People steady and lift a snow robot by two grips beside its lid. The visible upper half of both grips, joined round the tail, is one part. Coordinates: x from the middle, y rearward, z up.
- It stands on the plane z 268. Below this part lies an 8 mm steel ring that takes the lifting force. A plastic tray wraps the ring and forms the grips' underside, at about z 252 in their middle.
- Screws of 4.2 mm come up through the ring at (±218, 270), (±207, 375) and (±178, 448) and reach z 282.
- The lid's sides are at x ±148 and its rear at y 528, with 90 mm corners. Two of its toes, 12 mm wide and 3 mm high, pass under the part at x ±28.
- Side housings end at y 229, x ±240.
- Hand openings reach from x 149 to 204 at y 231, and to 185 at y 416.
- It carries a 96 x 15 mm lamp facing obliquely back on each side and a 56 x 15 mm camera facing back.
- Sun, frost to -25 °C, gloves.
- 2,000 a year.

Since the steel ring lifts, this part only has to fill the hand, look tidy and carry lamps. I mould it in ASA, which keeps its colour in sun, as a channel with 3 mm walls, open downward.

Each grip is about 36 mm wide. This part makes up 35 mm of its height; with the ring and the tray, the hand closes round about 51 mm. The top 6 mm slopes in on both sides, so no square edge presses a glove. The side walls lean about 1.6 degrees, which also releases the part from its mould. Six bosses inside the channel end level with its rim and sit directly on the ring.

The rear corners are cut off obliquely. Each has 105 mm of flat face, enough for the 96 mm lamp. The inner edge follows the lid's 90 mm corners with 1 mm of gap, and two notches pass over the toes. Holes for the lamps' leads and the camera are drilled afterwards, as forming them would need slides in three directions. Shallow grooves mark where grip and tail meet.

The part in CadQuery (millimetres):

```python
"""Handle frame."""

import math
import cadquery as cq

WALL = 3
DRAFT = 0.75
INNER_R = WALL / 2
BOSS_D, PILOT_D = 8.5, 3.4  # for 4.2 thread-forming screws
SIDES = (1, -1)  # left, right
BELT_Z = 268  # the plane that the part stands on
LID_REAR = 528
REAR_TOES = (-28, 28)
FRAME_PLAN = [(240, 229.5, 7), (218, 448, 30), (142, 552, 30), (-142, 552, 30), (-218, 448, 30), (-240, 229.5, 7),
              (-204, 229.5, 7), (-185, 416, 20), (-149, 425, 7), (-149, 529, 91), (149, 529, 91), (149, 425, 7), (185, 416, 20), (204, 229.5, 7)]
FRAME_TOP, TAIL_END = 303, FRAME_PLAN[2][1]
FRAME_SCREWS = [(s * x, y) for s in SIDES for x, y in ((218, 270), (207, 375), (178, 448))]
FRAME_SEAM = [(204, 428), (209, 440), (163, 503), (141, 491)]
TAIL_LAMP_ALONG, TAIL_LAMP_Z = 62, 283
UP = cq.Vector(0, 0, 1)


def neighbours(corners):
    """Each corner with its radius and the unit ways to the corner before and after it."""
    points = [cq.Vector(c[0], c[1]) for c in corners]
    for k, (corner, p) in enumerate(zip(corners, points)):
        yield p, corner[2] if len(corner) > 2 else 0, (points[k - 1] - p).normalized(), (points[(k + 1) % len(points)] - p).normalized()


def outline(corners, z):
    """A closed wire at height z through corners (x, y, radius)."""
    wire = cq.Workplane("XY", origin=(0, 0, z))
    for k, (p, r, back, on) in enumerate(neighbours(corners)):
        half = back.getAngle(on) / 2
        start = p + back * (r / math.tan(half))
        wire = wire.lineTo(start.x, start.y) if k else wire.moveTo(start.x, start.y)
        if r:
            middle = p + (back + on).normalized() * (r / math.sin(half) - r)
            end = p + on * (r / math.tan(half))
            wire = wire.threePointArc((middle.x, middle.y), (end.x, end.y))
    return wire.close()


def inset(corners, d):
    """The corners of the counterclockwise outline that runs d further in."""
    moved = []
    for p, r, back, on in neighbours(corners):
        convex = math.copysign(1, on.cross(back).z)
        q = p + (back + on).normalized() * (convex * d / math.sin(back.getAngle(on) / 2))
        moved.append((q.x, q.y, max(r - convex * d, 0.5)))
    return moved


def stack(corners, levels):
    """A solid through one outline, set in by d at each level (height, d)."""
    wires = [outline(inset(corners, d), h).val() for h, d in levels]
    return cq.Workplane(obj=cq.Solid.makeLoft(wires, True))


def band(path, t, radius):
    """The corners of a bent sheet's section, from its middle line and inside radius."""
    sides = [[], []]
    for k, (p, _, back, on) in enumerate(neighbours(path)):
        end = k in (0, len(path) - 1)
        if k == 0:
            back = -on
        elif end:
            on = -back
        normal = UP.cross(on - back).normalized()
        reach = t / 2 / normal.dot(UP.cross(on))
        for corners, s in zip(sides, SIDES):
            q = p + normal * (s * reach)
            corners.append((q.x, q.y, 0 if end else radius + t * (s * on.cross(back).z < 0)))
    return sides[0] + sides[1][::-1]


# the outside, and the room in it with its creases rounded
skin = stack(FRAME_PLAN, [(BELT_Z, 0), (FRAME_TOP - 6, 0.8), (FRAME_TOP, 6)])

room_levels = [(BELT_Z - WALL, WALL), (FRAME_TOP - 6 - 0.4 * WALL, WALL + 0.8), (FRAME_TOP - WALL, 6 + 0.4 * WALL)]
room_plan = [(x, y, max(r, room_levels[-1][1] + INNER_R + 0.5)) for x, y, r in FRAME_PLAN]
room = (
    stack(room_plan, room_levels)
    .edges()
    .filter(lambda e: e.BoundingBox().zlen < 0.1 and e.Center().z > BELT_Z)
    .fillet(INNER_R)
)

# a cored screw boss; its hole is straight for the length of its seat and drawn from there on
SEAT = 5
height = FRAME_TOP - BELT_Z
boss = (
    cq.Workplane("XZ")
    .polyline([
        (PILOT_D / 2, BELT_Z),
        (BOSS_D / 2, BELT_Z),
        (BOSS_D / 2 + height * math.tan(math.radians(DRAFT)), FRAME_TOP),
        (PILOT_D / 2 - (height - SEAT) * math.tan(math.radians(0.55)), FRAME_TOP),
        (PILOT_D / 2, BELT_Z + SEAT),
    ])
    .close()
    .revolve(360, (0, 0, 0), (0, 1, 0))
)
for x, y in FRAME_SCREWS:
    room = room.cut(boss.translate((x, y, 0)))

frame = skin.cut(room)

# Over the lid's toes.
notches = (
    cq.Workplane("XY", origin=(0, LID_REAR + 2, BELT_Z))
    .pushPoints([(x, 0) for x in REAR_TOES])
    .rect(14, 8)
    .extrude(WALL + 0.2, taper=3)
)
frame = frame.cut(notches)

seam = outline(band(FRAME_SEAM, 1.2, 3), FRAME_TOP - 0.6).extrude(0.6)
frame = frame.cut(seam).cut(seam.mirror("YZ"))

FRAME_LEAN = 0.8 / (FRAME_TOP - 6 - BELT_Z)
REAR_CAMERA = cq.Plane(
    origin=(0, TAIL_END - FRAME_LEAN * (TAIL_LAMP_Z - BELT_Z), TAIL_LAMP_Z),
    xDir=(1, 0, 0),
    normal=(0, 1, FRAME_LEAN),
)


def tail_lamp_place():
    """On the handle frame's slanted corner."""
    (x0, y0, _), (x1, y1, _) = FRAME_PLAN[1:3]
    along = cq.Vector(x1 - x0, y1 - y0).normalized()
    out = cq.Vector(along.y, -along.x)
    origin = cq.Vector(x0, y0, TAIL_LAMP_Z) + along * TAIL_LAMP_ALONG - out * (FRAME_LEAN * (TAIL_LAMP_Z - BELT_Z))
    return cq.Plane(origin=origin, xDir=along, normal=out + UP * FRAME_LEAN)


tail_lamp = cq.Workplane(tail_lamp_place()).circle(6 / 2).extrude(-6)
rear_camera = cq.Workplane(REAR_CAMERA).circle(12.5 / 2).extrude(-6)

result = frame.cut(tail_lamp).cut(tail_lamp.mirror("YZ")).cut(rear_camera)
```
